Over a robot's shoulder joint, the open end of an upright steel tube gives access to the ring of screws that holds the arm. It needs a cover against carton dust that a fitter can take off in a minute; 200 are needed a year. The tube is 220 mm outside with an 8 mm wall, and its flat end stands 4 mm above the arm's top skin, with a weld of about the same width round its foot. Four M4 threads, 10 mm deep, lie in the tube's end on a 212 mm circle. Nothing else stands within 150 mm of the axis, and the cover carries no load beyond a leaning hand.

With a flat tube end and no pressure to hold, a plain disc does the job. It is laser-cut from 2 mm DC01, which is stiff enough for a hand across the 204 mm opening and needs no folded rim.

The disc is 228 mm across. It overlaps the tube by 4 mm all round, so it also roofs the weld at the tube's foot, and the fitter gets an edge to lift. Four 4.5 mm holes lie on the 212 mm circle, over the middle of the tube's wall, so the screws stay outside the opening and pull the disc flat onto the end face. The holes are equally spaced, so the lid fits in any of four positions. At this size the disc can be tumbled, which takes the sharp edge off without bench work before painting.

CAD program (CadQuery, mm):

```python
"""Shoulder lid."""

import cadquery as cq

M4_CLEAR = 4.5  # clearance hole
SHEET = 2
HUB = (220, 8)
HUB_HATCH = HUB[0] - HUB[1] - 18

hatch = HUB_HATCH

lid = (
    cq.Workplane("XY")
    .circle(hatch / 2 + 17)
    .extrude(SHEET)
    .faces(">Z")
    .workplane()
    .polarArray((hatch + 18) / 2, 45, 360, 4)
    .hole(M4_CLEAR)
)

result = lid
```
